A 170 kg machine stands idle on a concrete floor before its working anchors are set. Two clamps hold down the edges of its feet, so that a knock can't shift it.

- Each foot is a flat iron pad, 17 mm above the floor and at least 44 mm deep from its edge.
- One M12 floor anchor per clamp, with a 24 mm washer. One anchor stands 88 mm from its pad's edge, the other 61 mm, measured along the clamps, which lie 8° and 29° off square to those edges; the same clamp must suit both.
- The first clamp may cover only 6 to 7 mm of its pad, measured on its centre line.
- A round steel heel, 16 mm across and 17 mm high, props up the outer end. It has a 10 mm peg, 7 mm long, to press in from below.
- Press each pad with 2 kN.
- Dusty indoor floor, occasional splashes.
- 600 a year.

The clamp is a lever: pad at one end, heel at the other, anchor between. A flat bar does this, sawn from S235 and drilled, with no bending or welding.

The anchor hole is 94 mm from the inner end. That puts about 6 mm of bar on the first pad and 33 mm on the second. The heel sits 36 mm beyond the anchor, so 2 kN at the tip needs 2 × 130 / 36 = 7.2 kN in the bolt.

Bending is worst at the anchor hole: 2 kN × 94 mm = 188 N m. The bar is 55 × 14 mm, and the 14 mm hole leaves 41 mm of width, so the stress is 188,000 / (41 × 14² / 6) = 140 MPa against a yield of 235.

The heel's hole is reamed to 10 mm and 8 mm deep, so the 7 mm peg seats on its shoulder and the top stays closed. The bar is 155 mm long, which leaves 25 mm behind the heel's centre. Blackening is enough indoors.

The model, in build123d:

```python
"""Foot clamp."""

import functools
import math
from types import SimpleNamespace as Sizes
from build123d import *

POINT = 140  # drills' point angle
PITCH = {3: 0.5, 4: 0.7, 5: 0.8, 6: 1, 8: 1.25, 10: 1.5, 12: 1.75}
CORE = {3: 2.5, 4: 3.3, 5: 4.2, 6: 5, 8: 6.8, 10: 8.5, 12: 10.2}
CLEAR = {3: 3.4, 4: 4.5, 5: 5.5, 6: 6.6, 8: 9, 10: 11, 12: 14}
CLAMP_LONG, CLAMP_WIDE, CLAMP_THICK, CLAMP_BOLT, CLAMP_HEEL = 155, 55, 14, 94, 130
HEEL_PEG = (10, 7)
UP = (0, 0, 1)


def chamfered(profile):
    """The points of a profile (diameter, z), with a chamfer at each that has a third number."""
    points = []
    for k, (d, z, *size) in enumerate(profile):
        here = Vector(d / 2, z)
        for other in (profile[k - 1], profile[(k + 1) % len(profile)]) if size else ():
            p = here + (Vector(other[0] / 2, other[1]) - here).normalized() * size[0]
            points.append((round(2 * p.X, 4), round(p.Y, 4)))
        points += [] if size else [(d, z)]
    return points


def turned(profile, plane=Plane.XY):
    """A solid of revolution about the plane's normal."""
    section_plane = Plane(plane.origin, x_dir=plane.x_dir, z_dir=-plane.y_dir)
    with BuildPart() as solid:
        with BuildSketch(section_plane):
            Polygon(*[(d / 2, z) for d, z in chamfered(profile)], align=None)
        revolve(axis=Axis(plane.origin, plane.z_dir))
    return solid.part


def holes(kind, points, way, d, depth, through=False, lead=0, above=0):
    """A group of like holes. kind: drilled, tapped, reamed, spot (flat floor) or seat (a bore); above clears the stock over the mouth."""
    return Sizes(kind=kind, points=points, way=way, d=d, depth=depth, through=through, lead=lead, above=above)


def drilled(points, way, d, depth, through=True, above=0):
    return holes("drilled", points, way, d, depth, through, above=above)


def reamed(points, way, d, depth, through=False):
    return holes("reamed", points, way, d, depth, through, lead=0.4)


def drill_depth(h):
    """How deep the drill of a hole goes at its full diameter."""
    if h.through is True:
        return h.depth + 1
    return h.through or h.depth + {"tapped": 2 * PITCH.get(h.d, 0), "reamed": 1}.get(h.kind, 0)


def drill_size(h):
    return CORE[h.d] if h.kind == "tapped" else h.d - 0.2 if h.kind == "reamed" else h.d


def cut(*groups):
    """Takes groups of holes out of the part being built."""
    tools = []
    for h in groups:
        mouth = [(0, -h.above), (h.d + 2 * h.lead, -h.above), *[(h.d + 2 * h.lead, 0)] * bool(h.above and h.lead), *[(h.d, h.lead)] * bool(h.lead)]
        if h.through is True or h.kind in ("spot", "seat"):
            floor = [(h.d, h.depth), (0, h.depth)]
        else:
            small, deep = drill_size(h), drill_depth(h)
            floor = [(h.d, h.depth), *[(small, h.depth), (small, deep)] * (deep > h.depth), (0, deep + small / 2 / math.tan(math.radians(POINT / 2)))]
        tool = turned(mouth + floor)
        tools += [Plane(p, z_dir=h.way) * tool for p in h.points]
    add(tools, mode=Mode.SUBTRACT)


CLAMP_HOLES = {"anchor": drilled([(CLAMP_BOLT, 0, 0)], UP, CLEAR[12], CLAMP_THICK), "heel": reamed([(CLAMP_HEEL, 0, 0)], UP, HEEL_PEG[0], HEEL_PEG[1] + 1)}


@functools.cache
def make_foot_clamp():
    with BuildPart() as bar:
        Box(CLAMP_LONG, CLAMP_WIDE, CLAMP_THICK, align=(Align.MIN, Align.CENTER, Align.MIN))
        cut(*CLAMP_HOLES.values())
    return bar.part


result = make_foot_clamp()
```
